Needed: 20,000 lids a year for the underside of a small servo's metal case.

Heights are from the case's lower rim, z = 0, up positive; the plan is centred on the case.

- The case is 40 x 20 mm outside with 1.1 mm walls. The lid must locate itself inside it.
- The end wall at x = -20 has a notch in its middle, 5.8 mm wide, 3 mm high and open at the rim, for the rubber grommet of the lead. The grommet's neck is 3.4 mm high; the lid must close the notch and squeeze the neck into it.
- Four 2 mm screws at (±17.5, ±7.5) pass up through the lid; their heads, 3.2 mm across and 1.1 mm high, may not stand out.
- A circuit board lies with its underside at z = 0, and solder tips hang 0.4 mm below it. It is held at x = 9.8 only and needs support near x = -12. It leaves a radius of 2.85 mm free round each screw.
- A motor 17 mm across stands at x = 9.8, from z = 1 up. The lid must never bear on it.
- Room below the rim: 3 mm. Air from -10 to 60 °C.

The lid is a shallow tray with corner bosses and posts, which a single moulding in glass-filled nylon gives without further work.

It is 2 mm deep. The tray's floor is 1.1 mm thick, which leaves 0.9 mm under the board, twice what the solder tips need. Two posts of 1.6 mm at x = -12.5 hold up the board's free end. The flat rim round the tray is 1.3 mm wide and runs on under the 1.1 mm wall, so it closes the notch and squeezes the grommet's neck by 0.4 mm.

Round each screw a boss, open towards the corner, rises 0.9 mm into the case and stops 0.1 mm short of its walls, so the four together locate the lid. At 2.6 mm radius they stay inside the space that the board leaves. The two near the motor are cut back to 0.3 mm outside its can, so the lid seats on the case alone.

The screw heads sit in recesses 3.5 mm wide and 1.2 mm deep, 0.1 mm below the surface. The outer walls have 2 degrees of draft.

CAD program (build123d, mm):

```python
"""Bottom cover. Its underside lies at z = 0 here, and the case's lower rim at z = 2."""

import math
from collections import namedtuple
from build123d import *

length, width, corner_r = 40, 20, 1.5
bottom_h = 2
wall_draft = 1
case_screws = [(x, y) for x in (-17.5, 17.5) for y in (-7.5, 7.5)]
screw_hole = 2.3
Teeth = namedtuple("Teeth", "module count shift pressure_angle thinning")
motor_teeth, wheel1_teeth = Teeth(0.3, 10, 0.3, 20, 0.02), Teeth(0.3, 45, -0.3, 20, 0.04)
pinion3_teeth, output_teeth = Teeth(0.3, 21, 0, 20, 0.015), Teeth(0.3, 54, 0, 20, 0.025)
output_x = -9.7
middle_x = output_x + output_teeth.module * (output_teeth.count + pinion3_teeth.count) / 2
motor_x = middle_x + wheel1_teeth.module * (wheel1_teeth.count + motor_teeth.count) / 2
case_wall = 1.1
case_inner_r = 1
bottom_floor, bottom_rim, bottom_edge_r = 1.1, 1.3, 0.3
corner_boss_d, corner_boss_h, sink_d, sink_h, corner_play = 5.2, 2.9, 3.5, 1.2, 0.1
can_play = 0.3  # two corner bosses are cut back round the motor's can, so that the cover seats on the case alone
board_posts, board_post_d = [(-12.5, -4.5), (-12.5, 4.5)], 1.6  # the board's other end hangs on the motor's tabs
motor_d = 17
UP = (Align.CENTER, Align.CENTER, Align.MIN)


def above(z):
    return Plane.XY.offset(z)


with BuildPart() as cover:
    with BuildSketch(above(bottom_h)):
        RectangleRounded(length, width, corner_r)
    extrude(amount=-bottom_h, taper=2 * wall_draft)
    fillet(cover.edges().group_by(Axis.Z)[0], bottom_edge_r)
    # Tray, corner bosses that locate it in the case, and posts under the board
    with BuildSketch(above(bottom_h)) as tray:
        Rectangle(length - 2 * bottom_rim, width - 2 * bottom_rim)
        with Locations(case_screws):
            Circle(corner_boss_d / 2, mode=Mode.SUBTRACT)
        fillet(tray.vertices(), 2 * bottom_edge_r)
        with Locations(board_posts):
            Circle(board_post_d / 2, mode=Mode.SUBTRACT)
    extrude(amount=bottom_floor - bottom_h, mode=Mode.SUBTRACT)
    fillet(cover.edges().filter_by_position(Axis.Z, bottom_floor - 0.01, bottom_floor + 0.01), bottom_edge_r)
    with BuildSketch(above(bottom_h)):
        with Locations(case_screws):
            Circle(corner_boss_d / 2)
        RectangleRounded(length - 2 * (case_wall + corner_play), width - 2 * (case_wall + corner_play), case_inner_r, mode=Mode.INTERSECT)
        with Locations([(x + math.copysign(1, x), y + math.copysign(1, y)) for x, y in case_screws]):
            Rectangle(sink_d, sink_d, mode=Mode.SUBTRACT)
        with Locations((motor_x, 0)):
            Circle(motor_d / 2 + can_play, mode=Mode.SUBTRACT)
    extrude(amount=corner_boss_h - bottom_h)
    with Locations(case_screws):
        Cylinder(sink_d / 2, sink_h, align=UP, mode=Mode.SUBTRACT)
        Cylinder(screw_hole / 2, corner_boss_h, align=UP, mode=Mode.SUBTRACT)

result = cover.part
```
